Our drone's spray tank is filled through a wide neck with a screw cap, and the joint between them has to stay tight when the aircraft tilts or is carried on its side. The seal stays in the cap when that is off, so that nobody drops it in the field.

The neck's rim is 92 mm outside and 83 mm inside, with a flat from 84 to 89 mm. Inside the cap is a flat seat from 76 mm diameter outward, at the bottom of a recess 92.6 mm wide and 5 mm high; above the recess comes the cap's M92 x 3 thread. Tightened by hand, with about 2 N m, the cap leaves roughly 2 mm between seat and rim. The tank's vent lets air in but none out, so two pressures act on the joint: the liquid's own head, about 0.04 bar with the nose down, and that of a closed tank warming in the sun, about 0.12 bar from 20 to 40 °C. Pesticide and fertiliser touch it. One per drone, 300 a year.

A hand on a 92 mm thread doesn't press very hard, and a plastic rim is never quite flat. Solid rubber would need more force than that to close all round. I use closed-cell sponge, 3 mm thick. The cap squeezes it to 2 mm, a third of its height, and that follows the rim's waviness. The cells are closed, so it doesn't soak up the liquid. Sponge of medium firmness, squeezed that far, presses on the rim with about 0.5 bar, three times the 0.16 bar that head and warmth make together. On the rim's flat of 680 mm² that takes only 34 N, and the thread keeps the cap from lifting.

The ring is 92.8 mm outside, 0.2 mm more than the recess. It is pushed in past the thread, springs out behind it and stays there when the cap is off. The hole is 80 mm, so the ring lies wholly on the cap's flat seat and covers the rim's inner edge by 1.5 mm, even if it sits a little off centre.

It is a plain flat ring, die cut from sheet.

CAD program (CadQuery, mm):

```python
"""Filler gasket. Closed-cell sponge, which a hand squeezes by a third."""

import cadquery as cq

FILLER_D = 92
FILLER_BORE = 83
SPONGE_T = 3
CAP_RELIEF = (0.6, 5)


def flat_ring(outside, bore, thick):
    return cq.Workplane("XY").circle(outside / 2).circle(bore / 2).extrude(thick)


FILLER_GASKET = (FILLER_D + CAP_RELIEF[0] + 0.2, FILLER_BORE - 3, SPONGE_T)

result = flat_ring(*FILLER_GASKET)
```
